A small quadcopter needs a guard on the outflow side of its four propellers, to keep flat walls off the blades. Yearly need: 300.

Positions in mm from the craft's centre, x right, y to the tail:
- Propellers 45 across turn at (±29, ±29); their blades end 3.5 short of the guard.
- It is held on M2 posts at (±53.7, ±22.8), (±42.5, ±50.6), (±30.2, 0), (±8.8, 46.2) and (±9.8, -51).
- Soft bumpers grip its outer edge round each propeller and share the eight outermost posts' screws.
- Two 1.8 mm battery leads run beneath it at x = ±1.7, y = 46, and must be tied to it with a 1.8 mm wide cable tie.
- A USB socket near the centre has to stay reachable.
- A pilot camera 14 wide tilts by up to 25 degrees between the nose posts. Its case then rises to 0.13 below the guard's underside, and must not rub on it.
- The 146 g craft touches walls at 1.5 m/s. Keep it light and cheap, without tooling.

Only the outer edge has to guard anything, so I give the plate one large opening shaped as four lobes instead of four closed rings. That saves metal and leaves the USB socket in reach.

Each lobe is 48 mm across, 1.5 mm clear of the blade tips, with a rim 2.2 mm wide. At the corner posts the rim swells into pads of 2.3 mm radius. These come in to 23.2 mm from the propeller's axis, still outside the 22.5 mm tip circle. The rims run out straight to the waist posts, and a three-cornered window lightens each side.

A bridge 5.2 mm deep joins the tail posts. Two 2.4 mm holes in it, at x = ±3.3, take the cable tie round the leads.

A notch 14.2 mm wide leaves the nose open over the pilot camera's lens. The bridge behind it still covers the back of the case, whose edge passes 0.15 mm beneath at 23 degrees. The tilt screws have 0.1 mm of play in their 2.2 mm holes, which leaves 0.05, so the case may rub. The camera's pivot must sit 0.3 mm further from the guard in its printed cheeks; this plate can stay as it is.

The plate is 1.5 mm aluminium 7075-T6, drilled and routed from sheet in one set-up, then tumbled and anodised. No tool has to be paid for.

The model, in CadQuery:

```python
"""Guard plate."""

import cadquery as cq
from math import acos, atan2, cos, degrees, hypot, radians, sin, sqrt, tan

MOTOR_XY = 29  # 82 on the diagonal
GUARD_T = 1.5
M2_CLEAR = 2.2
ROUTED_R = 0.9  # least inside corner of the plates
GUARD_RING = (24, 26.2)
POST_CIRCLE, POST_ANGLES, POST_PAD_R = 25.5, (-14, 58), 2.3
SIDE_BAR = (48.3, 50.9)  # inner and outer x
WAIST_X, WAIST_PAD_R = 30.2, 3.3
WAIST_SPAN = hypot(WAIST_X - MOTOR_XY, MOTOR_XY)
WAIST_TAPER = degrees(atan2(-MOTOR_XY, WAIST_X - MOTOR_XY) + acos((GUARD_RING[0] + WAIST_PAD_R) / WAIST_SPAN))  # here the guard's rim runs out straight to the waist's tip
TAIL_POST, NOSE_POST, SPARE_HOLE_Y = (8.8, 46.2), (9.8, -51), -47.4
TAIL_BRIDGE, NOSE_BRIDGE, NOSE_EDGE, NOTCH_W = (43.8, 49), (-43.6, -39.5), -54.6, 14.2
TIE_HOLE_X, TIE_HOLE_D = 3.3, 2.4
ROTORS = [  # name, side in x, side in y, sense seen from +z, blade angle, bell angle
    ("front right", 1, -1, 1, 0, 100),
    ("front left", -1, -1, -1, -3, 93),
    ("rear left", -1, 1, 1, 43, 60),
    ("rear right", 1, 1, -1, 23, 98),
]
QUARTERS = [(sx, sy) for _, sx, sy, *_ in ROTORS]
MOTORS = [(sx * MOTOR_XY, sy * MOTOR_XY) for sx, sy in QUARTERS]


def polar(radius, angle):
    return radius * cos(radians(angle)), radius * sin(radians(angle))


def from_motor(radius, angle, sx=1, sy=1):
    """A point at radius and angle from the rear right motor, mirrored into a quarter."""
    x, y = polar(radius, angle)
    return sx * (MOTOR_XY + x), sy * (MOTOR_XY + y)


def pair(x, y):
    return [(x, y), (-x, y)]


CORNER_POSTS = [from_motor(POST_CIRCLE, a, *q) for q in QUARTERS for a in POST_ANGLES]
POSTS = CORNER_POSTS + pair(WAIST_X, 0) + pair(*TAIL_POST) + pair(*NOSE_POST)


def strip(sketch, x0, x1, y0, y1, mode="a"):
    """A rectangle between two x and two y, in the given sketch."""
    return sketch.push([((x0 + x1) / 2, (y0 + y1) / 2)]).rect(abs(x1 - x0), abs(y1 - y0), mode=mode).reset()


def fillet_corners(sketch, radius):
    """Round the vertices at which a sketch's outline has a kink."""
    sketch.reset().clean()
    edges = sketch.edges().vals()

    def is_corner(vertex):
        point = vertex.Center()
        ways = [e.tangentAt(t) for e in edges for t in (0, 1) if (e.positionAt(t) - point).Length < 1e-5]
        return len(ways) == 2 and ways[0].cross(ways[1]).Length > 0.01

    return sketch.reset().vertices().filter(is_corner).fillet(radius).reset()


def guard_opening():
    """The one opening of the guard: four lobes, bounded by the bridges and the waist's tips."""
    leave = from_motor(GUARD_RING[0], WAIST_TAPER)
    x, y = polar(WAIST_PAD_R, WAIST_TAPER + 180)
    touch = (WAIST_X + x, y)
    waist = [(WAIST_X, 0), touch, leave, (MOTOR_XY, MOTOR_XY)]
    outline = [*waist, *((-x, y) for x, y in waist[::-1]), *((-x, -y) for x, y in waist[1:]), *((x, -y) for x, y in waist[:0:-1])]
    opening = cq.Sketch().push(MOTORS).circle(GUARD_RING[0]).reset()
    opening = strip(opening, -MOTOR_XY / 2, MOTOR_XY / 2, NOSE_BRIDGE[1], TAIL_BRIDGE[0])
    opening = (
        opening.polygon([*outline, outline[0]])
        .push(pair(WAIST_X, 0))
        .circle(WAIST_PAD_R, mode="s")
        .reset()
        .push(CORNER_POSTS)
        .circle(POST_PAD_R, mode="s")
    )
    return fillet_corners(opening, 1.2)


def guard_web():
    """The three-cornered window in the guard's right side."""
    leave = from_motor(GUARD_RING[1], WAIST_TAPER)
    tip = (WAIST_X, leave[1] - (leave[0] - WAIST_X) * tan(radians(90 + WAIST_TAPER)))
    far_angle = -degrees(atan2(sqrt(GUARD_RING[1] ** 2 - (SIDE_BAR[0] - MOTOR_XY) ** 2), SIDE_BAR[0] - MOTOR_XY))
    far = from_motor(GUARD_RING[1], far_angle)
    middle = from_motor(GUARD_RING[1], (WAIST_TAPER + far_angle) / 2)
    outline = (
        cq.Workplane("XY")
        .moveTo(tip[0], -tip[1])
        .lineTo(leave[0], -leave[1])
        .threePointArc((middle[0], -middle[1]), (far[0], -far[1]))
        .lineTo(*far)
        .threePointArc(middle, leave)
        .lineTo(*tip)
        .close()
    )
    web = cq.Sketch().face(outline.val()).push([(WAIST_X, 0)]).circle(WAIST_PAD_R, mode="s")
    return fillet_corners(web, ROUTED_R)


def guard_outline():
    """The outer edge of the guard."""
    outline = cq.Sketch().push(MOTORS).circle(GUARD_RING[1]).reset()
    outline = strip(outline, -SIDE_BAR[1], SIDE_BAR[1], -MOTOR_XY, MOTOR_XY)
    outline = strip(outline, -MOTOR_XY, MOTOR_XY, NOSE_EDGE, TAIL_BRIDGE[1])
    outline = strip(outline, -NOTCH_W / 2, NOTCH_W / 2, 2 * NOSE_EDGE, NOSE_BRIDGE[0], mode="s")  # open over the pilot camera's lens
    outline = outline.push(CORNER_POSTS).circle(POST_PAD_R)
    return fillet_corners(outline, 1.5)


opening = cq.Workplane("XY").placeSketch(guard_opening()).extrude(GUARD_T)
web = cq.Workplane("XY").placeSketch(guard_web()).extrude(GUARD_T)
plate = (
    cq.Workplane("XY")
    .placeSketch(guard_outline())
    .extrude(GUARD_T)
    .cut(opening)
    .cut(web)
    .cut(web.mirror("YZ"))
    .faces(">Z")
    .workplane(origin=(0, 0, 0))
    .pushPoints(POSTS + pair(NOSE_POST[0], SPARE_HOLE_Y))
    .hole(M2_CLEAR)
    .pushPoints(pair(TIE_HOLE_X, TAIL_POST[1]))
    .hole(TIE_HOLE_D)
)

result = plate
```
